Case for one wheel drive of a fighting robot: motor at one end, greased gears at the other.

Datum: the open motor end, on the motor's axis.
- Motor: 84 mm across, front face at 77 mm, boss 24 x 3 mm, M5 threads on a 30 mm radius at 60, 180 and 300°. Its fan blows out at 68 mm, within 20° of 0°. Its lead leaves at 15 mm, 180°, through a 12 mm grommet.
- Layshaft: 27 mm off the axis at 0°. Bearing 19 x 6 mm, from 79 to 85 mm.
- Gears: up to 40 mm across on both axes, from 87 to 108 mm.
- End cover at 109 mm, 100 mm across: M5 screws reach in 11.5 mm on a 42 mm radius at 90, 180 and 270°. Two 5 mm dowels stand out 6 mm on that radius at 70 and 250°.

Two a year.

Two pieces don't repay a casting pattern, so each is turned and milled from 6061-T6 bar.

The layshaft sets the outside: 27 mm offset, 21 mm of gear room and 2 mm of wall make a 50 mm radius. On the motor's side, a 92 mm bore leaves 4 mm for air round the motor and a 4 mm wall. Three 8 mm holes at 69 mm let the fan's air out.

An 8 mm bulkhead carries the motor and the layshaft's bearing. The motor's boss closes its 24 mm hole, so the grease stays in. The motor's screws go in from the gear side, their heads sunk to leave 12 mm of grip.

One dowel has a reamed hole. The other has a 7 x 5 mm slot that points at it, so their spacing needn't match exactly. An 8 mm slot from the mouth lets the motor's lead slide in with the motor.

CAD program (CadQuery, mm):

```python
"""Drive housing."""

import math
import cadquery as cq

CLEAR = {3: 3.4, 4: 4.5, 5: 5.5, 6: 6.6, 8: 9}  # ISO 273 medium
CORE = {3: 2.5, 4: 3.3, 5: 4.2, 6: 5, 8: 6.8, 16: 14, 20: 18.5}
DRILL_POINT, LEAD_IN = 140, 0.5
DRIVE_D = 100
HOUSING_L = 109
MOTOR_ROOM_D, BULKHEAD, BULKHEAD_T = 92, 77, 8
MOTOR_PILOT = (24, 3)
MOTOR_SCREW_R, MOTOR_SCREW_ANGLES, MOTOR_SCREW_GRIP = 30, (60, 180, 300), 12
LEAD_HOLE_D, LEAD_HOLE_AT = 12, 15
LEAD_SLOT = 8  # the motor's lead slides along it as the motor goes in
AIR_HOLE_D = 8
AIR_OUT_AT = 69
AIR_OUT_ANGLES = (-20, 0, 20)
MODULE = 1
PINION_TEETH = 16
WHEEL_TEETH = 38
LAY_X = MODULE * (PINION_TEETH + WHEEL_TEETH) / 2
GEAR_ROOM_D = 42
LAY_BEARING = (8, 19, 6, 11.5)
RELIEF = (14, 1)
LAY_START = BULKHEAD + BULKHEAD_T - LAY_BEARING[2]
CASE_SCREW_R, CASE_SCREW_ANGLES, DOWEL_ANGLES, DOWEL = 42, (90, 180, 270), (70, 250), (5, 12)
CASE_TAPPED, CASE_DRILLED, COUNTERBORE = 14, 17, (10, 5.5)
DOWEL_HOLE = (4.8, 7, 8)  # drill, depth reamed, depth drilled
DOWEL_SLOT_L = 7  # in the housing the first dowel locates the end bell; the second only clocks it, in a slot, H7 wide, that points at the first


def around(radius, angles):
    return [(radius * math.cos(math.radians(a)), radius * math.sin(math.radians(a))) for a in angles]


def point_length(d):
    return d / 2 / math.tan(math.radians(DRILL_POINT / 2))


def turned(points):
    """The solid of a half section, (radius, z), turned about the z axis."""
    return cq.Workplane("XZ").polyline(points).close().revolve(360, (0, 0), (0, 1))


def drilled(d, depth):
    """A blind hole that ends in the drill's point."""
    return turned([(0, 0), (d / 2, 0), (d / 2, -depth), (0, -depth - point_length(d))])


def tapped(d, core, tapped_depth, drilled_depth):
    return drilled(core, drilled_depth).union(cq.Workplane("XY").circle(d / 2).extrude(-tapped_depth))


face, floor = HOUSING_L, BULKHEAD + BULKHEAD_T
top = cq.Workplane("XY", origin=(0, 0, face))

# the case, with the motor room, the pilot bore and the pinion's room
housing = turned([
    (MOTOR_ROOM_D / 2 + LEAD_IN, 0),
    (DRIVE_D / 2, 0),
    (DRIVE_D / 2, face),
    (GEAR_ROOM_D / 2, face),
    (GEAR_ROOM_D / 2, floor),
    (MOTOR_PILOT[0] / 2, floor),
    (MOTOR_PILOT[0] / 2, BULKHEAD + LEAD_IN),
    (MOTOR_PILOT[0] / 2 + LEAD_IN, BULKHEAD),
    (MOTOR_ROOM_D / 2, BULKHEAD),
    (MOTOR_ROOM_D / 2, LEAD_IN),
])

# the lay shaft's room, bearing seat and relief
lay_room = turned([
    (0, face),
    (GEAR_ROOM_D / 2, face),
    (GEAR_ROOM_D / 2, floor),
    (LAY_BEARING[1] / 2 + LEAD_IN, floor),
    (LAY_BEARING[1] / 2, floor - LEAD_IN),
    (LAY_BEARING[1] / 2, LAY_START),
    (RELIEF[0] / 2, LAY_START),
    (RELIEF[0] / 2, LAY_START - RELIEF[1]),
    (0, LAY_START - RELIEF[1]),
])
housing = housing.cut(lay_room.translate((LAY_X, 0, 0)))

# motor screws
housing = (
    housing.copyWorkplane(top)
    .pushPoints(around(MOTOR_SCREW_R, MOTOR_SCREW_ANGLES))
    .cboreHole(CLEAR[5], COUNTERBORE[0], face - BULKHEAD - MOTOR_SCREW_GRIP, face - BULKHEAD)
)

# case screws
case_screw = tapped(5, CORE[5], CASE_TAPPED, CASE_DRILLED)
for x, y in around(CASE_SCREW_R, CASE_SCREW_ANGLES):
    housing = housing.cut(case_screw.translate((x, y, face)))

# dowels
locating, clocking = around(CASE_SCREW_R, DOWEL_ANGLES)
housing = housing.cut(tapped(DOWEL[0], *DOWEL_HOLE).translate((*locating, face)))
housing = housing.cut(drilled(DOWEL_HOLE[0], DOWEL_HOLE[2]).translate((*clocking, face)))
housing = (
    housing.copyWorkplane(top)
    .pushPoints([clocking])
    .slot2D(DOWEL_SLOT_L, DOWEL[0], DOWEL_ANGLES[1])
    .cutBlind(-DOWEL_HOLE[1])
)
for x, y in (locating, clocking):
    mouth = cq.selectors.BoxSelector((x - 4, y - 4, face - 0.1), (x + 4, y + 4, face + 0.1))
    housing = housing.edges(mouth).chamfer(LEAD_IN)

# the motor's lead
lead_hole = (
    cq.Workplane("YZ", origin=(-DRIVE_D / 2, 0, LEAD_HOLE_AT))
    .circle(LEAD_HOLE_D / 2)
    .extrude(DRIVE_D / 4)
)
lead_slot = (
    cq.Workplane("XY", origin=(-DRIVE_D / 2, 0, 0))
    .rect(DRIVE_D / 4, LEAD_SLOT)
    .extrude(LEAD_HOLE_AT)
)
housing = housing.cut(lead_hole).cut(lead_slot)

# air outlets
air_hole = (
    cq.Workplane("YZ", origin=(DRIVE_D / 4, 0, AIR_OUT_AT))
    .circle(AIR_HOLE_D / 2)
    .extrude(DRIVE_D / 4)
)
for angle in AIR_OUT_ANGLES:
    housing = housing.cut(air_hole.rotate((0, 0, 0), (0, 0, 1), angle))

result = housing
```
